Lower case of a potted thyristor module: it locates and insulates everything inside. Datum: sink face, module centre, mm.

- Outline 92 x 34; cover joint at z = 21.
- Copper base 89 x 30, top z = 5 within x = ±32.5, ears z = 4; it alone touches the sink.
- Bushes at x = ±40: 8.2 diameter, flange 9.2 x 0.8 on the ears, tops z = 6.3; 12 wide access above.
- At x = ±14.5: ceramics 27 x 0.63 on the base, live blocks 20 x 1.2 on them, then straps; chips 22 diameter at z = 9.4.
- Earthed M3 screws at (±3.5, -11), (±25.5, 11), through spring leaves at z = 16.6. The case must take no clamp force.
- Strap risers 13 wide at x = ±23, y = -13.7 and x = -7, y = 13.7.
- Tab blocks 10.8 x 6.8 at (39, ±11.55), undersides z = 18.5.
- Chips block 1000 V, on 400 V mains.
- Flame class V-0; holds liquid gel.
- 20,000 yearly.

One injection moulding in PBT-GF30 V0 can hold all these positions. Walls are 1.7 mm at the joint and about 2 mm at the floor, with at least half a degree of draft on the main faces. The skirt starts at z = 0.4, so only the copper meets the sink.

The floor laps 3.35 mm over each ceramic's rim. It is 0.8 mm thick there, and glue seals the path from live block to earthed base. Its 20.3 mm windows centre the blocks.

Four ribs stand 0.1 mm off each chip, and pairs of guides hold the risers. Posts sleeve the earthed screws and end at z = 15.8. That is 0.8 mm below the leaves, so the stacks take all the force. Gel that covers the leaves also runs down inside the posts, so the case must be glued to the base all round, and the screws sealed in their threads with thread locker.

Ledges carry the tab blocks. A tongue 0.8 mm thick and 1.5 mm high gives the cover a glue joint.

The model, in build123d:

```python
"""Housing."""

from math import radians, tan
from build123d import *

LENGTH = 92
WIDTH = 34
CORNER_R = 0.6
RECESS_Z = 6
SEAM_Z = 21
MOUNT_X = 40
RECESS_W = 12.2
DRAFT = 0.5
CORE_DRAFT = 0.75
WALL = 1.7
FLOOR_T = 0.8
SKIRT_Z = 0.4
ROOT_R = 0.4
PLAY = 0.1
SEAT_PLAY = 0.2
LOOSE = 0.3
TONGUE_T = 0.8
TONGUE_H = 1.5
GUIDE_W = 1.2
GUIDE_L = 2.2
GUIDE_Z = 14.5
BASE_L, BASE_W, BASE_T, EAR_X, EAR_T = 89, 30, 5, 32.5, 4
BUSH_D = 8.2
FLANGE_D = 9.2
FLANGE_T = 0.8
PITCH = 23
STRAP_T = 2
RISER_W = 13
RISER_Y = 12.7
TAB_XS = (36.5, 41.5)
SHROUD_X = 39
HOLDER_L = 10.8
HOLDER_W = 6.8
HOLDER_H = 4
LEDGE_L = 2.4
LEDGE_W = 2
STACK_X, INSULATOR_D, INSULATOR_T, BLOCK_D, BLOCK_T = 14.5, 27, 0.63, 20, 1.2
ANODE_T = 0.6
CHIP_D = 22
CHIP_T = 0.4
RING_H = 0.8
CATHODE_T = 1
PAD_T = 1.2
THRUST_T = 0.8
JOG = 7
CENTRING_ANGLES = (15, 110, 225, 266)
GATE_ANGLES = (-30, 25)
DISH_H = 1.75
CLAMP_Y = 11
POST_D = 5.4
POST_BORE = 3.6
POST_GAP = 0.8
LEAN = (SEAM_Z - SKIRT_Z) * tan(radians(DRAFT))
TAB_Y = (WIDTH + RECESS_W) / 4
TONGUE_Z = SEAM_Z + TONGUE_H
BLOCK_Z = BASE_T + INSULATOR_T
FLOOR_Z = BLOCK_Z + PLAY + FLOOR_T
LOWER_Z = BLOCK_Z + BLOCK_T
CHIP_Z = LOWER_Z + STRAP_T + ANODE_T
GATE_Z = CHIP_Z + CHIP_T
UPPER_Z = GATE_Z + CATHODE_T
PAD_Z = UPPER_Z + STRAP_T
DISH_Z = PAD_Z + PAD_T + THRUST_T
BRIDGE_Z = DISH_Z + DISH_H
POST_Z = BRIDGE_Z - POST_GAP
HOLDER_Z = TONGUE_Z - HOLDER_H
TERMINALS = [(x, 0) for x in (-PITCH, 0, PITCH)]
FOLDS = [Location(at, turn) for at, turn in zip(TERMINALS, (180, 0, 180))]  # each strap rises at its own +y
MOUNTS = [(x, 0) for x in (-MOUNT_X, MOUNT_X)]
CLAMPS = [(side * (STACK_X + y), y) for side in (-1, 1) for y in (-CLAMP_Y, CLAMP_Y)]
SHROUDS = [(SHROUD_X, y) for y in (-TAB_Y, TAB_Y)]
STACKS = [Location((side * STACK_X, 0, 0), turn) for side, turn in zip((-1, 1), GATE_ANGLES)]  # the turns have no effect here, as only round cuts are made at these places
ALONG_X = (Align.MIN, Align.CENTER)


def up_from(z):
    return Plane.XY.offset(z)


def down_from(z):
    return Plane((0, 0, z), (1, 0, 0), (0, 0, -1))


def at_height(part, z):
    return part.edges().filter_by(Plane.XY).filter_by_position(Axis.Z, z - 0.01, z + 0.01)


def plan(inset):
    """The case's outline, drawn in by inset, with a U at each end for a mounting bolt."""
    with BuildSketch() as sketch:
        Rectangle(LENGTH - 2 * inset, WIDTH - 2 * inset)
        with PolarLocations(LENGTH / 2, 2):
            SlotCenterToCenter(LENGTH - 2 * MOUNT_X, RECESS_W + 2 * inset, mode=Mode.SUBTRACT)
        ends = sketch.vertices().group_by(Axis.X)
        fillet(ends[0] + ends[-1], CORNER_R)
    return sketch.sketch


with BuildPart() as part:
    with BuildSketch(up_from(SKIRT_Z)):
        add(plan(0))
    extrude(amount=SEAM_Z - SKIRT_Z, taper=DRAFT)
    with BuildSketch(up_from(SKIRT_Z)):
        RectangleRounded(LENGTH, WIDTH, CORNER_R)
    extrude(amount=RECESS_Z - SKIRT_Z, taper=DRAFT)
    # The tongue that the cover is glued on, and the room
    with BuildSketch(up_from(SEAM_Z)):
        add(plan(LEAN + WALL - TONGUE_T))
    extrude(amount=TONGUE_H)
    with BuildSketch(down_from(TONGUE_Z)):
        add(plan(LEAN + WALL))
    extrude(amount=TONGUE_Z - FLOOR_Z, taper=CORE_DRAFT, mode=Mode.SUBTRACT)
    fillet(at_height(part, FLOOR_Z), ROOT_R)
    # Three ledges under each tab holder; the innermost also stops it lengthwise
    with BuildSketch(up_from(FLOOR_Z)):
        for x, side in ((SHROUD_X - HOLDER_L / 2, 1), (TAB_XS[1], 1), (TAB_XS[1], -1)):
            with Locations((x, 0)), GridLocations(0, 2 * TAB_Y + side * HOLDER_W, 1, 2):
                Rectangle(LEDGE_L, LEDGE_W)
    extrude(amount=SEAM_Z - FLOOR_Z, taper=DRAFT)
    with BuildSketch(up_from(HOLDER_Z)), Locations(*SHROUDS):
        Rectangle(HOLDER_L + SEAT_PLAY, HOLDER_W + SEAT_PLAY)
    extrude(amount=SEAM_Z - HOLDER_Z, mode=Mode.SUBTRACT)
    with BuildSketch(up_from(SEAM_Z)), Locations(*SHROUDS):
        Rectangle(HOLDER_L + 2 * WALL, HOLDER_W + SEAT_PLAY)
    extrude(amount=TONGUE_H, mode=Mode.SUBTRACT)
    # Ribs that centre the chips, and guides at both edges of each riser
    with BuildSketch(up_from(FLOOR_Z)):
        with Locations((STACK_X, 0)), Locations(*[Rot(0, 0, turn) * Pos(CHIP_D / 2 + PLAY, 0) for turn in CENTRING_ANGLES]):
            Rectangle(GUIDE_L, GUIDE_W, align=ALONG_X)
        mirror(about=Plane.YZ)
    extrude(amount=GATE_Z + RING_H / 2 - FLOOR_Z, taper=DRAFT)
    with BuildSketch(up_from(FLOOR_Z)), Locations(FOLDS[0], Pos(-JOG, 0), FOLDS[2]):
        with Locations((0, RISER_Y + STRAP_T)), GridLocations(RISER_W + LOOSE + GUIDE_W, 0, 2, 1):
            Rectangle(GUIDE_W, GUIDE_L)
    extrude(amount=GUIDE_Z - FLOOR_Z, taper=DRAFT)
    # Posts that sleeve the clamp screws; they end short of the bridges, so that the stacks take all the force
    with BuildSketch(up_from(FLOOR_Z)), Locations(*CLAMPS):
        Circle(POST_D / 2)
    extrude(amount=POST_Z - FLOOR_Z, taper=CORE_DRAFT)
    # Seat for the baseplate
    with BuildSketch():
        RectangleRounded(BASE_L + 2 * LOOSE, BASE_W + 2 * SEAT_PLAY, ROOT_R)
    extrude(amount=EAR_T, taper=DRAFT, mode=Mode.SUBTRACT)
    with BuildSketch(up_from(EAR_T)):
        Rectangle(2 * (EAR_X + SEAT_PLAY), BASE_W + LOOSE)
    extrude(amount=BASE_T - EAR_T, mode=Mode.SUBTRACT)
    # The floor laps over each insulator's rim and is glued to it; its window centres the contact block
    with BuildSketch(up_from(BASE_T)):
        with Locations(*STACKS):
            Circle((INSULATOR_D + LOOSE) / 2)
        with Locations(*CLAMPS):
            Circle(POST_BORE / 2 + LOOSE)
    extrude(amount=INSULATOR_T + PLAY, mode=Mode.SUBTRACT)
    with Locations(*STACKS):
        Hole((BLOCK_D + LOOSE) / 2)
    with BuildSketch(up_from(BASE_T)), Locations(*CLAMPS):
        Circle(POST_BORE / 2)
    extrude(amount=POST_Z - BASE_T, taper=CORE_DRAFT, mode=Mode.SUBTRACT)
    with Locations(down_from(EAR_T)), Locations(*MOUNTS):
        CounterBoreHole((BUSH_D + LOOSE) / 2, (FLANGE_D + LOOSE) / 2, FLANGE_T + SEAT_PLAY)

result = part.part
```
